This link joins a robot's shoulder and elbow and carries the harness inside.

Datum: shoulder axis at x = 0, parallel elbow axis at x = 710 mm; y runs along the axes.

- Reducer carriers seat at y = −138: shoulder 156 mm across, twelve M10 on 124; elbow 118 mm, twelve M8 on 92. Screw circles start at 15°. Each has an 8 mm pin on its circle at 0°, and spent grease leaves through its middle. Steel rings 4 mm thick keep the screw heads from sinking into the arm: 148 mm outside and 100 inside at the shoulder, 112 and 72 at the elbow.
- Neighbouring housings, 230 mm across at the shoulder and at most 194 at the elbow, end at y = −132.
- Covers on the far side: 183 and 155 mm across, six M5 on 170 and 134. Nine cables enter, with plugs up to 32 mm.
- Shoulder buffers: M6, radius 129, y = −152, on radial faces at ±20°.
- Elbow buffers: M8 at x = 591, y = −109, on faces z = −9 and 39.
- One M6 earth point inside.
- Zero marks, 4 mm wide, to meet those of the housings: on the shoulder's lug at z = 0, and on the elbow hub's rim at x = 710, z = 96.
- Peak torque: 1,960 N m shoulder, 1,030 elbow.
- Low mass; IP54; 400 a year.

The shoulder drive lifts this part on every cycle, so it is aluminium: A356, sand-cast hollow and heat-treated to T6. The core makes the cable way and is held through both cover openings.

Walls are 9 mm. The waist is roughly a 130 × 66 mm box, 150 mm at its widest, and the full 1,960 N m gives about 23 MPa there.

The walls under the carrier screws are 20 mm at the shoulder and 16 mm at the elbow. A 4 mm recess centres each carrier. Two O-ring grooves, one inside the screws and one outside, keep the screw holes dry. A cast hollow gathers the spent grease, and a drilled hole leads it to a plug in the hub's side.

The hub faces stand at y = −134, 2 mm from the housings. Cast lugs carry the buffers; the elbow's is tied into its hub. These lugs are thicker than the metal that feeds them, so the foundry must add a riser or chills.

CAD program (build123d, mm):

```python
"""Lower arm."""

import functools
import math
from collections import namedtuple
from build123d import *

ARM_LENGTH = 710
STOCK = 3  # machining stock on castings
PRINT = 30  # length of core prints
TIGHT = 0.02  # interference of dowels
PITCHES = {3: 0.5, 4: 0.7, 5: 0.8, 6: 1, 8: 1.25, 10: 1.5, 12: 1.75}
TAP_DRILLS = {3: 2.5, 4: 3.3, 5: 4.2, 6: 5, 8: 6.8, 10: 8.5, 12: 10.2}
CLEARANCES = {3: 3.4, 4: 4.5, 5: 5.5, 6: 6.6, 8: 9, 10: 11, 12: 13.5}
SINKS = {4: 8, 5: 10, 6: 11, 8: 15, 10: 18, 12: 20}
FACE_GROOVES = {2: (3, 1.5), 3: (4, 2.3)}  # cord of an O-ring: width and depth of its groove in a face
MARK_D, MARK_DEPTH = 4, 1.5  # zero marks: an axis is at zero when a key lies in the two slots across its joint
UP, DOWN = (Align.CENTER, Align.CENTER, Align.MIN), (Align.CENTER, Align.CENTER, Align.MAX)
Skim = namedtuple("Skim", "plane d")  # a round machined face
Bore = namedtuple("Bore", "plane d depth lead")
Holes = namedtuple("Holes", "plane points d depth kind sink sink_depth", defaults=(0, 0))  # kind: plain, reamed, tapped, tapped through
Ring = namedtuple("Ring", "plane inner outer depth")  # sunk between two diameters
FaceSeal = namedtuple("FaceSeal", "plane bore cord")  # an O-ring in a face
Mark = namedtuple("Mark", "plane depth run")  # a slot from the plane's origin along its x


def across_x(x, way=1, y=0, z=0):
    return Plane((x, y, z), x_dir=(0, 1, 0), z_dir=(way, 0, 0))


def across_y(y, way=1, x=0, z=0):
    return Plane((x, y, z), x_dir=(1, 0, 0), z_dir=(0, way, 0))


def across_z(z, way=1, x=0, y=0):
    return Plane((x, y, z), x_dir=(1, 0, 0), z_dir=(0, 0, way))


def polar(r, angle):
    return r * math.cos(math.radians(angle)), r * math.sin(math.radians(angle))


def circle_of(d, count, start=0):
    return [polar(d / 2, start + 360 * k / count) for k in range(count)]


def corners(x, y):
    return [(x, y), (-x, y), (-x, -y), (x, -y)]


def clear(plane, points, screw, depth, sink_depth=0):
    return Holes(plane, points, CLEARANCES[screw], depth, "plain", SINKS[screw] if sink_depth else 0, sink_depth)


def seal_groove(seal):
    width, depth = FACE_GROOVES[seal.cord]
    return Ring(seal.plane, seal.bore + seal.cord - width, seal.bore + seal.cord + width, depth)


def radial(plane, r, angle):
    """The plane, moved out to a radius, with its x pointing outward."""
    origin = plane.from_local_coords((*polar(r, angle), 0))
    return Plane(origin, x_dir=origin - plane.origin, z_dir=plane.z_dir)


def rim_mark(plane, r, angle, length):
    """A zero mark down the outside of a round rim."""
    return Mark(radial(plane, r + MARK_D / 2 - MARK_DEPTH, angle), length, MARK_D)


GREASE_THREAD, GREASE_PLUG_L = 8, 8


def grease_port(plane, r, angle, wall):
    """A thread for a plug, radially through a round wall."""
    mouth = radial(plane, r, angle)
    return Holes(Plane(mouth.origin, z_dir=mouth.x_dir), [(0, 0)], GREASE_THREAD, wall, "tapped through")


Buffer = namedtuple("Buffer", "d h thread stud")
J2_BUFFER = Buffer(28, 14, 6, 9)
J3_BUFFER = Buffer(30, 16, 8, 12)
EARTH_BOSS_D = 16
EARTH_FACE_D = 18
Cycloid = namedtuple("Cycloid", "od flange pilot back front output_z output_d pcd screw output_pcd output_screw crank_r")
MAIN_REDUCER = Cycloid(208, 24, 176, 14, 50, 56, 156, 192, 8, 124, 10, 43)
ELBOW_REDUCER = Cycloid(159, 20, 136, 12, 40, 46, 118, 148, 6, 92, 8, 32)
CARRIER_SCREWS = 12
CARRIER_PILOT = 4  # depth of the recess that centres a carrier
CARRIER_PIN_D, CARRIER_PIN_L, CARRIER_CORD = 8, 20, 3  # dowel and O-ring of a carrier
RELIEF_DEPTH, OUTLET_DEPTH = 12, 8.5  # under a carrier: the cast relief that gathers spent grease, and the hole that lets it out
CarrierSeat = namedtuple("CarrierSeat", "bore relief inner_seal seal pin outlet port")


def carrier_seat(plane, unit, r, angle):
    """Where a carrier bears on a hub of radius r, whose grease outlet lies at the angle. Its screws stand dry between two O-rings."""
    inner, outer = (FaceSeal(plane, d, CARRIER_CORD) for d in (2 * unit.crank_r + 4, unit.output_pcd + 2 * unit.output_screw - 2))
    relief, port = unit.crank_r - 4, grease_port(plane.offset(-OUTLET_DEPTH), r, angle, GREASE_PLUG_L + 2)
    outlet = Holes(port.plane, port.points, TAP_DRILLS[GREASE_THREAD], r - relief + 3, "plain")
    pin = Holes(plane, [(unit.output_pcd / 2, 0)], CARRIER_PIN_D - TIGHT, CARRIER_PIN_L / 2, "reamed")
    return CarrierSeat(Bore(plane.offset(CARRIER_PILOT), unit.output_d, CARRIER_PILOT, 0.5), 2 * relief, inner, outer, pin, outlet, port)


BARREL_R = 115
J2_LUG_HALF, J2_LUG_R, J2_LUG_Y, J2_BUFFER_R, J2_BUFFER_Y = 20, 144, -137, 129, -152
HUB_FACE_Y, ARM_WALL = -134, 9
OUTPUT_Y = HUB_FACE_Y - CARRIER_PILOT
BEAM = [(0, -166, -225, 106, 80), (100, -168, -229, 98, 73), (220, -183, -247, 82, 58), (360, -190, -256, 75, 53), (480, -182, -247, 75, 53), (590, -160, -223, 82, 59), (645, -150, -212, 87, 63), (ARM_LENGTH, -144, -206, 89, 65)]
BEAM_CROWN = 0.05  # of the half width
BEAM_BEVEL, BEAM_SIDE, BEAM_EDGE, BEAM_BACK_EDGE = 5, 26, 6, 16
ArmHub = namedtuple("ArmHub", "x r straight_to back_r back_y mouth wall reducer")
HUBS = SHOULDER_HUB, ELBOW_HUB = ArmHub(0, 113, -186, 92, -232, 77, 20, MAIN_REDUCER), ArmHub(ARM_LENGTH, 96, -166, 78, -213, 59, 16, ELBOW_REDUCER)
HUB_RIM_T = 16
J3_LUG_IN, J3_LUG_OUT, J3_LUG_SIDES, J3_LUG_Y, J3_BUFFER_R, J3_BUFFER_Y = 100, 140, (-9, 39), -94, 119, -109


def hub_face(hub):
    return Skim(across_y(HUB_FACE_Y, 1, hub.x), 2 * hub.r + 3)


def hub_seat(hub):
    return carrier_seat(across_y(OUTPUT_Y, 1, hub.x), hub.reducer, hub.r, -60)


def hub_holes(hub):
    points = circle_of(hub.reducer.output_pcd, CARRIER_SCREWS, 15)
    return clear(across_y(OUTPUT_Y - hub.wall, -1, hub.x), points, hub.reducer.output_screw, hub.wall)


def clamp_width(hub):
    return 2 * hub.reducer.output_screw + 4


def clamp_seat(hub):
    return Ring(hub_holes(hub).plane.offset(STOCK), hub.reducer.output_pcd - clamp_width(hub) - 3, hub.reducer.output_pcd + clamp_width(hub) + 3, STOCK)


def hub_back(hub):
    return Skim(across_y(hub.back_y, -1, hub.x), 2 * hub.back_r + 6)


def hub_threads(hub):
    return Holes(hub_back(hub).plane, circle_of(2 * hub.mouth + 16, 6, 30), 5, 11, "tapped")


J2_BUFFER_THREADS = [Holes(Plane(Rot(0, -s * J2_LUG_HALF, 0) * across_z(0, s, J2_BUFFER_R, J2_BUFFER_Y).location), [(0, 0)], J2_BUFFER.thread, J2_BUFFER.stud + 3, "tapped") for s in (1, -1)]
J3_BUFFER_THREADS = [Holes(across_z(z, way, ARM_LENGTH - J3_BUFFER_R, J3_BUFFER_Y), [(0, 0)], J3_BUFFER.thread, J3_BUFFER.stud + 2, "tapped") for z, way in zip(J3_LUG_SIDES, (-1, 1))]
ARM_EARTH_FACE = Skim(across_y(OUTPUT_Y - SHOULDER_HUB.wall - 11, -1), EARTH_FACE_D)  # on a boss in the shoulder hub
ARM_EARTH = Holes(ARM_EARTH_FACE.plane, [(0, 0)], 6, 12, "tapped")
LUG_MARK = Mark(across_y(J2_LUG_Y, 1, BARREL_R + MARK_D), MARK_DEPTH, J2_LUG_R - BARREL_R)
HUB_MARK = rim_mark(hub_face(ELBOW_HUB).plane, ELBOW_HUB.r, -90, 12)


def places(holes, height=0):
    """Where the holes open."""
    return [holes.plane.location * Pos(x, y, height) for x, y in holes.points]


def hole_depths(holes):
    """Depth of the full diameter of the thread or seat, and of the drill."""
    if holes.kind == "tapped":
        return holes.depth, holes.depth + 2 * PITCHES[holes.d]
    if holes.kind == "tapped through":
        return holes.depth + 2 * PITCHES[holes.d], holes.depth + 4 * PITCHES[holes.d]
    return holes.depth + 0.5, holes.depth + 0.5 + (holes.kind == "reamed")


def drill(*patterns):
    for holes in patterns:
        full, drilled = hole_depths(holes)
        steps = [(holes.d, full)]
        if drilled > full:
            steps.append((TAP_DRILLS[holes.d] if "tapped" in holes.kind else round(holes.d - 0.2, 1), drilled))
        if holes.sink:
            steps.append((holes.sink, holes.sink_depth))
        for d, depth in steps:
            with Locations(*places(holes, 0.5)):
                Cylinder(d / 2, depth + 0.5, align=DOWN, mode=Mode.SUBTRACT)


def skim(*faces):
    for face in faces:
        with Locations(face.plane):
            Cylinder(face.d / 2, STOCK + 1, align=UP, mode=Mode.SUBTRACT)


def bore(*bores):
    for b in bores:
        with Locations(b.plane):
            Cylinder(b.d / 2, b.depth, align=DOWN, mode=Mode.SUBTRACT)
            if b.lead:
                Cone(b.d / 2, b.d / 2 + b.lead, b.lead, align=DOWN, mode=Mode.SUBTRACT)


def sink(*rings):
    for plane, inner, outer, depth in rings:
        spin([(inner / 2, 0), (outer / 2, 0), (outer / 2, -depth), (inner / 2, -depth)], plane, Mode.SUBTRACT)


def mark(*marks):
    for plane, depth, run in marks:
        prism(Pos(run / 2, 0) * stadium(run, MARK_D / 2), plane, -depth, 0.5, Mode.SUBTRACT)


def cut_carrier_seat(seat):
    bore(seat.bore)
    sink(seal_groove(seat.inner_seal), seal_groove(seat.seal))
    drill(seat.pin, seat.outlet, seat.port)


def rod(plane, d, start, end, mode=Mode.ADD):
    with Locations(plane.offset(min(start, end))):
        Cylinder(d / 2, abs(end - start), align=UP, mode=mode)


def block(xs, ys, zs, mode=Mode.ADD):
    with Locations((sum(xs) / 2, sum(ys) / 2, sum(zs) / 2)):
        Box(*(abs(b - a) for a, b in (xs, ys, zs)), mode=mode)


def outline(points):
    """A polygon; a third number rounds that corner."""
    face = Face(Wire.make_polygon([p[:2] for p in points]))
    for x, y, r in (p for p in points if len(p) == 3):
        face = face.fillet_2d(r, [face.vertices().sort_by_distance((x, y, 0))[0]])
    return face if face.normal_at().Z > 0 else -face


def spin(points, plane=Plane.XY, mode=Mode.ADD):
    """Revolves a profile of (radius, height) about the plane's normal."""
    side = Plane(plane.origin, x_dir=plane.x_dir, z_dir=-plane.y_dir)
    revolve(side * outline(points), Axis(plane.origin, plane.z_dir), mode=mode)


def prism(face, plane, start, end, mode=Mode.ADD):
    extrude(plane.offset(start) * face, end - start, dir=plane.z_dir, mode=mode)


def smoothed(rows, count):
    """Rows at even steps, on curves that pass through the given rows and never overshoot them."""
    rates = [[(v - u) / (b[0] - a[0]) for u, v in zip(a, b)] for a, b in zip(rows, rows[1:])]
    slopes = [rates[0], *([2 * p * q / (p + q) if p * q > 0 else 0 for p, q in zip(a, b)] for a, b in zip(rates, rates[1:])), rates[-1]]
    out = []
    for i in range(count):
        x = rows[0][0] + (rows[-1][0] - rows[0][0]) * i / (count - 1)
        k = max(j for j in range(len(rows) - 1) if rows[j][0] <= x)
        h = rows[k + 1][0] - rows[k][0]
        t = (x - rows[k][0]) / h
        out.append([(1 + 2 * t) * (1 - t) ** 2 * a + t * (1 - t) ** 2 * h * p + t * t * (3 - 2 * t) * b + t * t * (t - 1) * h * q for a, b, p, q in zip(rows[k], rows[k + 1], slopes[k], slopes[k + 1])])
    return out


def stadium(span, r):
    return Face(Wire([Edge.make_line((-span / 2, -r), (span / 2, -r)), Edge.make_three_point_arc((span / 2, -r), (span / 2 + r, 0), (span / 2, r)), Edge.make_line((span / 2, r), (-span / 2, r)), Edge.make_three_point_arc((-span / 2, r), (-span / 2 - r, 0), (-span / 2, -r))]))


def rounded(half_x, half_y, r):
    return outline([(x, y, r) for x, y in corners(half_x, half_y)])


def beam_section(x, inner, outer, wide, narrow, wall=0):
    """Across the lower arm: both faces crowned for draft."""
    inner, outer, wide, narrow = inner - wall, outer + wall, wide - wall, narrow - wall
    a, b = inner - BEAM_CROWN * wide, outer + BEAM_CROWN * narrow
    edge, widest = wide - BEAM_BEVEL, inner - BEAM_SIDE + wall
    sides = [Edge.make_line((p[0], s * p[1]), (q[0], s * q[1])) for s in (1, -1) for p, q in (((a, edge), (widest, wide)), ((widest, wide), (b, narrow)))]
    face = Face(Wire([Edge.make_three_point_arc((a, -edge), (inner, 0), (a, edge)), Edge.make_three_point_arc((b, narrow), (outer, 0), (b, -narrow)), *sides]))
    corner = face.vertices().sort_by(Axis.X)
    for pair, r in ((corner[:2], BEAM_BACK_EDGE - wall), (corner[2:4], BEAM_BACK_EDGE - wall), (corner[4:], BEAM_EDGE - wall / 3)):
        face = face.fillet_2d(r, [face.vertices().sort_by_distance(v)[0] for v in pair])
    return across_x(x) * face


@functools.cache
def arm_body():
    with BuildPart() as body:
        loft([beam_section(*row) for row in smoothed(BEAM, 15)])
        for hub in HUBS:
            spin([(0, HUB_FACE_Y + STOCK), (hub.r, HUB_FACE_Y + STOCK), (hub.r, hub.straight_to, 40), (hub.back_r, hub.back_y - STOCK), (0, hub.back_y - STOCK)], across_y(0, 1, hub.x))
        with BuildPart(mode=Mode.PRIVATE) as lug:
            rod(across_y(0), 2 * J2_LUG_R, J2_LUG_Y, BEAM[2][1])
            fillet(lug.edges().filter_by(GeomType.CIRCLE).sort_by(Axis.Y)[-1], 4)
            prism(outline([(0, 0), polar(2 * J2_LUG_R, J2_LUG_HALF), polar(2 * J2_LUG_R, -J2_LUG_HALF)]), across_y(0), 2 * J2_LUG_Y, 0, Mode.INTERSECT)
        add(lug.part)
        low, high = J3_LUG_SIDES
        prism(rounded((J3_LUG_OUT - J3_LUG_IN) / 2, (high - low) / 2, 3), across_y(0, 1, ARM_LENGTH - (J3_LUG_IN + J3_LUG_OUT) / 2, (low + high) / 2), BEAM[5][1] - 10, J3_LUG_Y)
        block((ARM_LENGTH - J3_LUG_IN - 4, ARM_LENGTH - ELBOW_HUB.r + 12), (BEAM[5][1] - 6, HUB_FACE_Y - 2), J3_LUG_SIDES)  # ties the lug to the hub
        for hub in HUBS:
            floor, relief = OUTPUT_Y - RELIEF_DEPTH, hub_seat(hub).relief / 2
            spin([(0, floor), (relief, floor, 3), (relief + 1, HUB_FACE_Y + STOCK), (0, HUB_FACE_Y + STOCK)], across_y(0, 1, hub.x), Mode.SUBTRACT)
    return body.part


@functools.cache
def arm_room():
    """Screw pockets of both hubs and the cable way between them."""
    with BuildPart() as room:
        loft([beam_section(*row, ARM_WALL) for row in smoothed(BEAM, 15)[1:-1]])
        for hub in HUBS:
            floor, roof, out = OUTPUT_Y - hub.wall - STOCK, hub.back_y + HUB_RIM_T, hub.back_y - STOCK - PRINT
            spin([(0, floor), (hub.r - 12, floor, 4), (hub.r - 12, hub.straight_to + 1), (hub.back_r - 6, roof), (hub.mouth, roof), (hub.mouth, out), (0, out)], across_y(0, 1, hub.x))
            rod(across_y(0, 1, hub.x), clamp_seat(hub).outer + 8, floor, OUTPUT_Y, Mode.SUBTRACT)
        sink(Ring(hub_back(ELBOW_HUB).plane, 2 * ELBOW_HUB.mouth, 2 * ELBOW_HUB.back_r - 8, HUB_RIM_T))  # the cover's threads stay blind
        rod(ARM_EARTH_FACE.plane, EARTH_BOSS_D, STOCK, -12, Mode.SUBTRACT)
    return room.part


with BuildPart() as arm:
    add(arm_body())
    add(arm_room(), mode=Mode.SUBTRACT)
    for hub in HUBS:
        skim(hub_face(hub), hub_back(hub))
        cut_carrier_seat(hub_seat(hub))
        sink(clamp_seat(hub))
        drill(hub_holes(hub), hub_threads(hub))
    skim(ARM_EARTH_FACE)
    mark(LUG_MARK, HUB_MARK)
    drill(*J2_BUFFER_THREADS, *J3_BUFFER_THREADS, ARM_EARTH)

result = arm.part
```
